What's needed is the piece that joins an encoder's glass disc to the end of a servo motor's shaft. Datum: its front face, + rearward.

- In front: a shim 8 x 14, picked for each motor between 0.1 and 0.9 thick to set the disc's gap (the places below are with 0.5), then the inner ring of the rear bearing, bore 10, which this piece must clamp
- Shaft end 7.99 across, reaching +6.0, with an M3 thread in its centre; a keyway 1.6 wide, centred at radius 3.2, is open at the end
- Disc: 29 across, bore 10, 1 thick, front face at +8.0. It is shifted under a microscope to run true, then glued
- The disc's angle to the motor's magnets must survive removal
- A fixed sleeve of 13 bore surrounds it from +0.7 to +6.3
- Circuit board with an 8 mm hole from +11.5
- 6000 rpm; the gap behind the disc is only 0.1
- 100,000 a year

The disc must run without wobble beside a 0.1 gap, so the bore, front face and disc seat are turned in one chucking. Aluminium 6061 turns cleanly and adds little inertia.

The body is 12.4 across, which leaves 0.3 to the sleeve, and widens behind it to a 16 flange that gives the glue a broad ring. The nose inside the disc is 9.7, so the disc can move 0.15 any way while it is centred.

One M3 screw through the end holds everything. The bore's floor is at 6.8, 0.8 clear of the shaft end (0.4 with the thinnest shim), so the screw's pull goes through the front face into shim and bearing ring. At 1 N m it pulls about 1.7 kN. The ring backs the shim only outside its chamfered bore, 10.6 across, so the face carries this between 10.6 and 12.4, at about 51 MPa; 6061-T6 yields at about 275.

A hole for a 1.5 spring pin at radius 3.2 lets the pin drop into the shaft's keyway. The hub then goes back at the same angle.

The model, in CadQuery:

```python
"""Encoder hub. Carries the disc, and clamps the rear bearing's inner ring through the gap shim. Its pin keys it to the shaft, and so to the magnets.
Origin on that shim; +z is to the rear."""

import cadquery as cq

BAND_END = 70
LEAD_IN = 0.3
REAR_BEARING = (10, 26, 8, 15.1)
REAR_BEARING_AT = BAND_END
HUB_SEAT_D = 8
SHAFT_END = 84.5
HUB_PIN_D = 1.5
HUB_PIN_R = 3.2
DISC_AT = 86.5
DISC_BORE = 10
DISC_PLAY = 0.3
HUB_D, HUB_FLANGE_D, HUB_FLANGE_T, HUB_END, HUB_GAP = 12.4, 16, 1.2, 88, 0.8
GAP_SHIM = (14, 8, 0.5)  # made up to between 0.1 and 0.9 in steps of 0.05, to set the gap between disc and mask


def half_section(*points):
    """A closed outline of (radius, z), to be revolved."""
    return cq.Workplane("XZ").polyline(points).close()


REAR_BEARING_END = REAR_BEARING_AT + REAR_BEARING[2]
HUB_AT = REAR_BEARING_END + GAP_SHIM[2]
HUB_SCREW_HOLE = 3.4

floor, disc, end = SHAFT_END + HUB_GAP - HUB_AT, DISC_AT - HUB_AT, HUB_END - HUB_AT
bore, nose = HUB_SEAT_D / 2, (DISC_BORE - DISC_PLAY) / 2
hub = half_section((bore + LEAD_IN, 0), (HUB_D / 2, 0), (HUB_D / 2, disc - HUB_FLANGE_T), (HUB_FLANGE_D / 2, disc - HUB_FLANGE_T),
                   (HUB_FLANGE_D / 2, disc), (nose, disc), (nose, end - LEAD_IN), (nose - LEAD_IN, end), (HUB_SCREW_HOLE / 2, end),
                   (HUB_SCREW_HOLE / 2, floor), (bore, floor), (bore, LEAD_IN)).revolve(360, (0, 0, 0), (0, 1, 0))
pin_hole = cq.Workplane("XY", origin=(HUB_PIN_R, 0, floor)).circle(HUB_PIN_D / 2).extrude(end - floor)

result = hub.cut(pin_hole)
```
